We need 300 beams a year to carry the travelling carriage of a take-out robot sideways from a moulding press. Measured along the beam from the base's middle (y) and up from its underside (z), it sits on a flat seat 144 mm wide from y -620 to 160, which has M12 threads on its centreline at y -560, -420, -280, -90, 0 and 90 and 10 mm dowels at -490 and 45; two rail pads 7.5 mm high lie at z 80, centred 58 mm either side, with M5 rail screws at 60 mm pitch, and a belt is anchored between them at y -1,385 and 185. The side at +x carries a chain tray on four M5 screws (z 37, y -1,380 to -720 at 220 mm pitch), a control box's bracket on four M8 (z 24 and 56, y -660 and -450) and an air regulator's bracket on two M5 (z 50, y 146 and 194). Each pad also takes an end stop at either end, on M5 screws at y -1,437, -1,426, 174 and 185. Between the pads, M4 screws hold a switch dog (x -26, y 64) and a switch cam (x 26, y -1,070 to -380 at 230 mm pitch). A cap closes each end of the beam, on two M4 screws from below, 10 mm from the end and 50 mm either side of the middle. The carriage weighs 88 kg, gets 1.25 m out and twists the beam with up to 600 N m; its arms, starting upward, add 400 N m of bending, and a quick stop adds 250 and pulls the belt with 1 kN.

Twist decides the section. A closed tube resists it about a hundred times better than an open profile of the same wall, so I take S235 box section, 160 x 80 x 8, sawn to 1,740 mm.

At the seat's edge the carriage gives 863 N x 0.63 m = 544 N m. The arms' start adds 400, a quick stop 250 and the beam's own overhang about 140. Over a section modulus of 88,000 mm³ that is 15 MPa, so the beam is sized by stiffness and has strength to spare.

The six M12 screws clamp only the lower wall, which keeps the tube from being squeezed. The top wall has 20 mm holes above them, through which heads and key pass; they lie under the belt, between the rails.

The rail threads are tapped through pad and wall together once the pads are welded on. That gives 15.5 mm of steel and puts the holes where the pads really are. The 8 mm wall also takes the threads for the belt anchors, and for the tray and brackets on the side.

CAD program (FreeCAD, mm):

```python
"""Traverse beam. Here z counts from the underside of the base, so the beam's own underside is at z = 248."""

import FreeCAD as App
import Part
from FreeCAD import Vector

X, Z = Vector(1, 0, 0), Vector(0, 0, 1)
CLEARANCE = {3: 3.4, 4: 4.5, 5: 5.5, 6: 6.6, 8: 9, 12: 13.5}  # ISO 273, medium
COUNTERBORE = {3: 6.5, 4: 8, 5: 10, 6: 11, 12: 20}


class Screws:
    """A pattern of screws: the spots on which their heads bear, the way they point, and what they pass before their thread."""
    def __init__(self, d, way, spots, grip):
        self.d = d
        self.way = way
        self.spots = spots
        self.grip = grip


def grid(xs, ys, zs):
    xs, ys, zs = (v if isinstance(v, (list, tuple)) else [v] for v in (xs, ys, zs))
    return [Vector(x, y, z) for x in xs for y in ys for z in zs]


def both(half, middle=0):
    return (middle - half, middle + half)


def row(first, pitch, count):
    return [first + pitch * k for k in range(count)]


def place(x, y, z, turn=0):
    return App.Placement(Vector(x, y, z), App.Rotation(Z, turn))


RAIL_PITCH = 60
GUIDE20 = dict(seat=9, h=30)
END_STOP = dict(holes=(14, 25), seat=14)
SWITCH = dict(w=12, gap=1.5)  # it senses steel at 4
SADDLE = dict(t=17)  # faced after welding
BEAM = dict(w=160, h=80, wall=8, r=12, y=(-1470, 270), z=248)
BEAM_TOP = BEAM["z"] + BEAM["h"]
SADDLE_Z = BEAM["z"] - SADDLE["t"]
BEAM_DOWELS = grid(0, (-490, 45), SADDLE_Z + 2)
PAD = dict(h=7.5)
RAIL_X, RAIL_Z = 58, BEAM_TOP + PAD["h"]
TRAVERSE_RAIL = dict(start=-1412, length=1572, first=35, count=26)
TRAVERSE_STOPS = [place(x, TRAVERSE_RAIL["start"] + y, RAIL_Z, turn) for x in both(RAIL_X) for y, turn in ((0, 180), (TRAVERSE_RAIL["length"], 0))]
CAP = dict(wall=2.5, seat=0.2, screw=10)
CAP_GRIP = CAP["wall"] + CAP["seat"] + 0.05
ANCHOR = dict(length=60, land=8, lug=(24, 14, 19), gap=10, block=15)
ANCHOR_Y = (-1385, 185)
ANCHORS = [place(0, ANCHOR_Y[0], BEAM_TOP), place(0, ANCHOR_Y[1], BEAM_TOP, 180)]
DOG_SUNK = 4.5
TRAVERSE_DOG = dict(x=-26, y=64, h=PAD["h"] + GUIDE20["h"] - SWITCH["w"] - SWITCH["gap"])
AREA_CAM = dict(x=26, h=12, y=(-1090, -360))
TRAY = dict(t=2, y=(-1420, -680))
BRACKET = dict(y=-555, plate=(240, 80, 8))
REGULATOR = dict(y=170, bracket=3)
BEAM_SCREWS = Screws(12, -Z, grid(0, (-560, -420, -280, -90, 0, 90), BEAM["z"] + BEAM["wall"]), BEAM["wall"])
TRAVERSE_RAIL_SCREWS = Screws(5, -Z, grid(both(RAIL_X), row(TRAVERSE_RAIL["start"] + TRAVERSE_RAIL["first"], RAIL_PITCH, TRAVERSE_RAIL["count"]), RAIL_Z + GUIDE20["seat"]), GUIDE20["seat"])
CAP_SCREWS = Screws(4, Z, grid(both(50), -CAP["screw"], -BEAM["h"] / 2 - CAP_GRIP), CAP_GRIP)
CAPS = [place(0, BEAM["y"][1], BEAM["z"] + BEAM["h"] / 2), place(0, BEAM["y"][0], BEAM["z"] + BEAM["h"] / 2, 180)]
ANCHOR_SCREWS = Screws(5, -Z, grid(both(22), -21, ANCHOR["land"]), ANCHOR["land"])
TENSION_BLOCK_Y = both(ANCHOR["block"] / 2, -(ANCHOR["length"] + ANCHOR["block"]) / 2 - ANCHOR["gap"])
TENSION_BLOCK_SCREWS = Screws(5, -Z, grid(both(22), sum(TENSION_BLOCK_Y) / 2, ANCHOR["lug"][2]), ANCHOR["lug"][2])
TRAVERSE_DOG_SCREW = Screws(4, -Z, grid(TRAVERSE_DOG["x"], TRAVERSE_DOG["y"], BEAM_TOP + TRAVERSE_DOG["h"] - DOG_SUNK), TRAVERSE_DOG["h"] - DOG_SUNK)
AREA_CAM_SCREWS = Screws(4, -Z, grid(AREA_CAM["x"], row(AREA_CAM["y"][0] + 20, 230, 4), BEAM_TOP + AREA_CAM["h"] - DOG_SUNK), AREA_CAM["h"] - DOG_SUNK)
TRAY_SCREWS = Screws(5, -X, grid(BEAM["w"] / 2 + TRAY["t"], row(TRAY["y"][0] + 40, 220, 4), 285), TRAY["t"])
BRACKET_SCREWS = Screws(8, -X, grid(BEAM["w"] / 2 + BRACKET["plate"][2], both(105, BRACKET["y"]), (272, 304)), BRACKET["plate"][2])
REGULATOR_BRACKET_SCREWS = Screws(5, -X, grid(BEAM["w"] / 2 + REGULATOR["bracket"], both(24, REGULATOR["y"]), 298), REGULATOR["bracket"])
END_STOP_SCREWS = Screws(5, -Z, grid(0, END_STOP["holes"], END_STOP["seat"]), END_STOP["seat"])


def moved(pattern, frame):
    """The same screws, seen from outside the frame that they are given in."""
    way = frame.Rotation.multVec(pattern.way)
    return Screws(pattern.d, way, [frame.multVec(spot) for spot in pattern.spots], pattern.grip)


def bar(inset, r):
    """A bar as long as the beam, smaller by inset all round, with its long edges rounded."""
    length = BEAM["y"][1] - BEAM["y"][0]
    box = Part.makeBox(BEAM["w"] - 2 * inset, length, BEAM["h"] - 2 * inset, Vector(-BEAM["w"] / 2 + inset, BEAM["y"][0], BEAM["z"] + inset))
    return box.makeFillet(r, [e for e in box.Edges if abs(e.Length - length) < 0.001])


def rod(spots, way, d, length, start=0.0):
    """A cylinder from each spot along way."""
    return [Part.makeCylinder(d / 2, length, spot + way * start, way) for spot in spots]


def clear(screws, sunk):
    """Clearance holes, with counterbores for the sunk heads."""
    return (rod(screws.spots, screws.way, CLEARANCE[screws.d], screws.grip + 1, -0.5)
            + rod(screws.spots, -screws.way, COUNTERBORE[screws.d], sunk, 1))


def tap(screws, through):
    """The tapped holes of a pattern, through so much metal."""
    return rod(screws.spots, screws.way, screws.d, through + 1, screws.grip - 0.5)


def pad_screws():
    return [TRAVERSE_RAIL_SCREWS, *(moved(END_STOP_SCREWS, frame) for frame in TRAVERSE_STOPS)]


beam = bar(0, BEAM["r"]).cut(bar(BEAM["wall"], BEAM["r"] - BEAM["wall"]))

holes = clear(BEAM_SCREWS, BEAM["h"])  # the key reaches them through the top wall, under the belt
holes += rod(BEAM_DOWELS, Z, 10.2, SADDLE["t"] + BEAM["wall"])
for screws in pad_screws():
    holes += tap(screws, PAD["h"] + BEAM["wall"])
for screws in (TRAY_SCREWS, BRACKET_SCREWS, REGULATOR_BRACKET_SCREWS, TRAVERSE_DOG_SCREW, AREA_CAM_SCREWS, *(moved(CAP_SCREWS, f) for f in CAPS),
               *(moved(s, f) for f in ANCHORS for s in (ANCHOR_SCREWS, TENSION_BLOCK_SCREWS))):
    holes += tap(screws, BEAM["wall"])

result = beam.cut(holes).removeSplitter()
Part.show(result)
```
